- Tyre for the driven wheels of a 3.4 kg floor robot, with a rolling diameter of about 70 mm.
- The plastic rim is 18 mm wide. Its seat is 60 mm across and tapers to 59.7 at the outer face. On the inner face stands a flange, 63 mm across and 1.5 mm wide.
- Each wheel carries up to 17 N and drives with up to 0.5 N m.
- It must pull the robot over door strips 10 mm high, and not slip on damp floors.
- The wheel runs in a housing that leaves 2 mm round a 70 mm tyre, about 2 mm inside the rim and 1.5 mm outside it.
- The rim can't be moulded together with the tyre.
- 120,000 a year, mounted by hand.

Natural rubber grips well and wears slowly, and it is pressed and cured in a simple shut mould. The tyre is a separate ring that holds by its own stretch.

Its bore is 2.5 % smaller than the rim. With a modulus of about 2.5 MPa and 66 mm² of rubber under the grooves, that gives 4.1 N of tension, or 2π × 4.1 = 26 N of pressure on the rim. With the wheel's load of 17 N and a friction of 0.6 it holds 26 N. The drive asks 0.5 N m / 30 mm = 17 N. This is an estimate, to be tested.

The bore has a step for the rim's flange, which keeps the tyre from creeping inward. The tread is 18 mm wide, with 24 grooves 2 mm deep that give edges to catch a door strip. They widen outward, so the tyre leaves the mould easily. Under them 3.7 mm of rubber remains, but only 2.25 mm over the rim's flange.

CAD program (build123d, mm):

```python
"""Tyre."""

from functools import cache
from math import acos, radians, sin, tan
from build123d import *

DRAFT = 0.6
WHEEL_R = 35
TYRE_WIDTH = 18
RIM_R = 30
LUGS = 24
TYRE_STRETCH = 0.025
RIM_FLANGE = 1.5


def poly(*corners):
    """A face through corners (x, y) or (x, y, radius)."""
    points = [Vector(c[0], c[1]) for c in corners]
    runs = []
    for k, c in enumerate(corners):
        p, radius = points[k], c[2] if len(c) > 2 else 0
        if not radius:
            runs.append((p, None, p))
            continue
        a, b = (points[k - 1] - p).normalized(), (points[(k + 1) % len(points)] - p).normalized()
        half = acos(a.dot(b)) / 2
        back = radius / tan(half)
        runs.append((p + a * back, p + (a + b).normalized() * (radius / sin(half) - radius), p + b * back))
    edges = []
    for (start, middle, end), following in zip(runs, runs[1:] + runs[:1]):
        if middle is not None:
            edges.append(Edge.make_three_point_arc(start, middle, end))
        if (following[0] - end).length > 1e-6:
            edges.append(Edge.make_line(end, following[0]))
    face = Face(Wire(edges))
    return face if face.normal_at().Z > 0 else -face


def prism(sketch, z0, z1, draft=DRAFT):
    """The sketch at z0, extruded to z1; it narrows that way by the draft."""
    sketch = sketch if sketch.normal_at().Z > 0 else -sketch
    solid = extrude(sketch, amount=abs(z1 - z0), taper=draft, mode=Mode.PRIVATE, clean=False).solids()[0]
    return Pos(0, 0, z0) * (solid if z1 > z0 else solid.mirror(Plane.XY))


def rod(at, d, z0, z1, draft=0):
    """A round boss or hole of diameter d at z0."""
    base, height = Plane((*at, z0), x_dir=(1, 0, 0), z_dir=(0, 0, z1 - z0)), abs(z1 - z0)
    return Solid.make_cone(d / 2, d / 2 - height * tan(radians(draft)), height, base) if draft else Solid.make_cylinder(d / 2, height, base)


def turned(*corners, at=(0, 0)):
    """A section (r, z) revolved about an upright axis."""
    return Pos(*at) * Rot(0, 0, -90) * revolve(Plane.XZ * poly(*corners), Axis.Z, mode=Mode.PRIVATE).solids()[0]


def grow(*solids):
    add(list(solids))


def cut(*solids):
    add(list(solids), mode=Mode.SUBTRACT)


def rim_line(radius):
    """The tyre's seat, with a flange that keeps it from creeping toward the housing's wall."""
    return [(radius + RIM_FLANGE, 0), (radius + RIM_FLANGE - 0.02, RIM_FLANGE), (radius, RIM_FLANGE), (radius - 0.17, TYRE_WIDTH)]


@cache
def make_tyre():
    with BuildPart() as tyre:
        grow(rod((0, 0), 2 * WHEEL_R, 0, TYRE_WIDTH))
        cut(*(Rot(0, 0, (k + 0.5) * 360 / LUGS) * prism(poly((WHEEL_R - 2, -1.2), (WHEEL_R + 1, -2), (WHEEL_R + 1, 2), (WHEEL_R - 2, 1.2)), 0, TYRE_WIDTH, 0) for k in range(LUGS)))
        cut(turned((0, 0), *rim_line(RIM_R * (1 - TYRE_STRETCH)), (0, TYRE_WIDTH)))
    return tyre.part


result = make_tyre()
```
